- Joins the ends of a stack of polystyrene culture trays to a polystyrene neck piece, and keeps medium out of the joints between trays.
- Datum: middle of the face toward the trays, z toward the neck, -y toward the label face.
- Tray side: ten rows of ports, 16 × 1.7 mm at the throat, at x = ±49, pitched 5.076 mm about y = 0. Rows may be 0.25 mm out of place, and tray ends step by up to 0.09 mm. Two 2.1 mm holes at (30, -2.54) and (-10, -2.54) have 2.8 mm of depth.
- Neck side: a foot 118.5 × 51.5 mm with a 4 mm key at the middle of its -y side. Its wetted walls are 116.5 × 49.5 mm apart. The roof inside rises from 2.7 mm above the foot's end at the edges to 11.7 mm in the middle. From the neck, centred at (0, 5.5), a ramp 23 mm wide inside breaks through the roof and leads the medium down toward the -y side, at 35° to z.
- Medium poured in must keep to one side while air leaves by the other; both sides must drain.
- 2 kPa, gamma sterilised, no wetted adhesive. Yearly need: 300,000.

Both neighbours are polystyrene and adhesive is barred, so this is a polystyrene moulding, laser welded on both faces.

It is a 1.2 mm plate, 120.5 × 53.5 mm. The twenty slots are 16.6 × 2.3 mm, 0.3 mm larger than the ports' throats all round, so a row 0.25 mm out of place isn't throttled. A rib surrounds each slot and another runs round the edge. As welded they are 0.3 mm high and 0.8 mm wide; they are moulded 0.3 mm higher, and that melt fills the 0.09 mm steps.

Two 2 mm pegs, unevenly placed, fit one way round only. On the neck side a lip 1.2 mm high locates the foot from outside, with a gap for its key. The weld rib inside it is flush with the wetted wall, so no crevice holds medium.

A bowed divider, 46 mm long, stands off centre and follows the slopes of the roof and the ramp 1 mm below them. It guides the stream without sealing off either side.

The model, in CadQuery:

```python
"""Flow grid. As welded; its mould forms the melt ribs higher and narrower."""

from math import asin, cos, radians, sin, tan
import cadquery as cq

layers = 10
width = 120.5
wall, draft, root_r = 1.2, 1, 0.4
film_t = 0.076  # passes oxygen and carbon dioxide
chamber_h, air_gap = 2.95, 0.85  # ten chambers and the manifold hold 560 ml
tray_h = chamber_h + wall + air_gap
layer_pitch = film_t + tray_h
play = 0.3
lead_in = 0.4
port_x, port_w, port_h = 49, 16, 1.7  # one port for liquid and one for air in each header
pilot_xs, pilot_d, pilot_h = (-30, 10), 2, 1.8  # the grid's pegs enter the middle header, one way round only
manifold_d, manifold_r, shell = 53.5, 1, 1.5
grid_t = 1.2
slot_w, slot_h = port_w + 2 * play, port_h + 2 * play
weld_w, weld_h, weld_r = 0.8, 0.3, 0.9  # the grid's melt ribs as welded
lip_w, lip_h, key_w = 0.8, 1.2, 4  # locates the shoulder from the dry side, one way round only
divider_x, divider_l, divider_bow, divider_gap = 5, 45, 3, 1  # parts the ramp's stream from the air's way out
rim_t, rim_h, ledge, roof_h = 2, 4.2, 3.5, 9
ridge_angle = 4  # the side facets fall away from a ridge in line with the neck
crown_half, crown_front, crown_back = 9, -2, 13.5
neck_y = 5.5
neck_h = 46.4
ramp_d = 26
ramp_angle = 35
ramp_z = 22.9
dam_z = rim_h + roof_h - shell


def rounded_rect(size_x, size_y, r):
    """A rectangle with rounded corners."""
    return cq.Sketch().rect(size_x, size_y).vertices().fillet(r).reset()


def peg(d, h):
    """A drafted peg with a lead-in, hanging from z = 0."""
    return cq.Workplane().circle(d / 2).extrude(-h, taper=draft).faces("<Z").edges().chamfer(lead_in)


def weld_loop(span_x, span_y, w, h):
    """A closed band, w wide and h high, about a rounded rectangle."""
    inside = cq.Workplane().placeSketch(rounded_rect(span_x - w, span_y - w, weld_r - w / 2)).extrude(h)
    return (
        cq.Workplane()
        .placeSketch(rounded_rect(span_x + w, span_y + w, weld_r + w / 2))
        .extrude(h)
        .cut(inside)
    )


def roof_plan(half, front, back):
    """A level section of the roof, widest on the ridge."""
    a, b = (half - abs(y - neck_y) * tan(radians(ridge_angle)) for y in (front, back))
    return [(a, front), (half, neck_y), (b, back), (-b, back), (-half, neck_y), (-a, front)]


def hood(inset=0, rim_inset=0):
    """Rim, hipped roof and ramp: the shoulder's outside, or, set in by its walls, the room in it."""
    eaves_z = rim_h - inset
    rim = (
        cq.Workplane()
        .placeSketch(rounded_rect(width - 2 * rim_inset, manifold_d - 2 * rim_inset, manifold_r - inset / 3))
        .extrude(eaves_z, taper=draft)
    )
    roof = (
        cq.Workplane(origin=(0, 0, eaves_z))
        .polyline(roof_plan(width / 2 - ledge, ledge - manifold_d / 2, manifold_d / 2 - ledge - inset / 2))
        .close()
        .workplane(offset=roof_h)
        .polyline(roof_plan(crown_half, crown_front, crown_back - inset / 2))
        .close()
        .loft(ruled=True)
    )
    tilt = radians(ramp_angle)
    ramp_plane = cq.Plane(origin=(0, neck_y, ramp_z), xDir=(1, 0, 0), normal=(0, sin(tilt), cos(tilt)))
    ramp_bore = ramp_d - 2 * inset
    # the ramp keeps to the front of the neck and above the rim
    ramp_room = cq.Workplane(origin=(0, neck_y - manifold_d / 2, eaves_z)).box(
        width, manifold_d, neck_h, centered=(True, True, False)
    )
    ramp = (
        cq.Workplane(ramp_plane)
        .center(0, ramp_d / 2)
        .slot2D(ramp_d + ramp_bore, ramp_bore, 90)
        .extrude(-neck_h)
        .intersect(ramp_room)
    )
    return rim.union(roof).union(ramp)


melt_w = weld_w
melt_h = weld_h

slots = cq.Workplane().rarray(2 * port_x, layer_pitch, 2, layers)
slot = (
    cq.Workplane()
    .placeSketch(rounded_rect(slot_w, slot_h, weld_r - weld_w / 2))
    .extrude(grid_t, taper=-draft)
    .val()
)

# leaves the lip, with a gap for the shoulder's key
lip_top = cq.Workplane(origin=(0, 0, grid_t + lip_h))
recess = lip_top.placeSketch(rounded_rect(width - 2 * lip_w, manifold_d - 2 * lip_w, root_r)).extrude(
    -lip_h, taper=draft
)
key_gap = (
    cq.Workplane(origin=(0, 0, grid_t + lip_h))
    .moveTo(0, -manifold_d / 2)
    .rect(key_w + 2 * play, 2 * rim_t)
    .extrude(-lip_h, taper=draft)
)

grid = (
    cq.Workplane()
    .placeSketch(rounded_rect(width, manifold_d, manifold_r))
    .extrude(grid_t + lip_h, taper=draft)
    .cut(recess)
    .cut(key_gap)
    .cut(slots.eachpoint(lambda loc: slot.moved(loc)))
)

# melt ribs toward the headers: round the edge, and round each slot
slot_rib = weld_loop(slot_w + weld_w, slot_h + weld_w, melt_w, -melt_h).val()
grid = grid.union(weld_loop(width - 2 * weld_w, manifold_d - 2 * weld_w, melt_w, -melt_h)).union(
    slots.eachpoint(lambda loc: slot_rib.moved(loc))
)

# melt rib toward the shoulder, flush with its wetted wall
grid = grid.union(
    weld_loop(width - 2 * rim_t + weld_w, manifold_d - 2 * rim_t + weld_w, melt_w, melt_h).translate((0, 0, grid_t))
)

for x in pilot_xs:
    grid = grid.union(peg(pilot_d, pilot_h).translate((-x, -layer_pitch / 2, 0)))

# the divider follows the shoulder's roof
bow_r = ((divider_l / 2) ** 2 + divider_bow**2) / (2 * divider_bow)
bow_angle = asin(divider_l / 2 / bow_r)
outer_r, inner_r = bow_r + wall / 2, bow_r - wall / 2
outer_x, outer_y = outer_r * cos(bow_angle), outer_r * sin(bow_angle)
inner_x, inner_y = inner_r * cos(bow_angle), inner_r * sin(bow_angle)
divider = (
    cq.Workplane(origin=(divider_x + divider_bow - bow_r, 0, grid_t))
    .moveTo(outer_x, -outer_y)
    .threePointArc((outer_r, 0), (outer_x, outer_y))
    .tangentArcPoint((inner_x, inner_y), relative=False)
    .threePointArc((inner_r, 0), (inner_x, -inner_y))
    .tangentArcPoint((outer_x, -outer_y), relative=False)
    .close()
    .extrude(dam_z + weld_h - 2 * divider_gap, taper=draft)
    .intersect(hood(shell, rim_t).translate((0, 0, grid_t + weld_h - divider_gap)))
)

result = grid.union(divider)
```
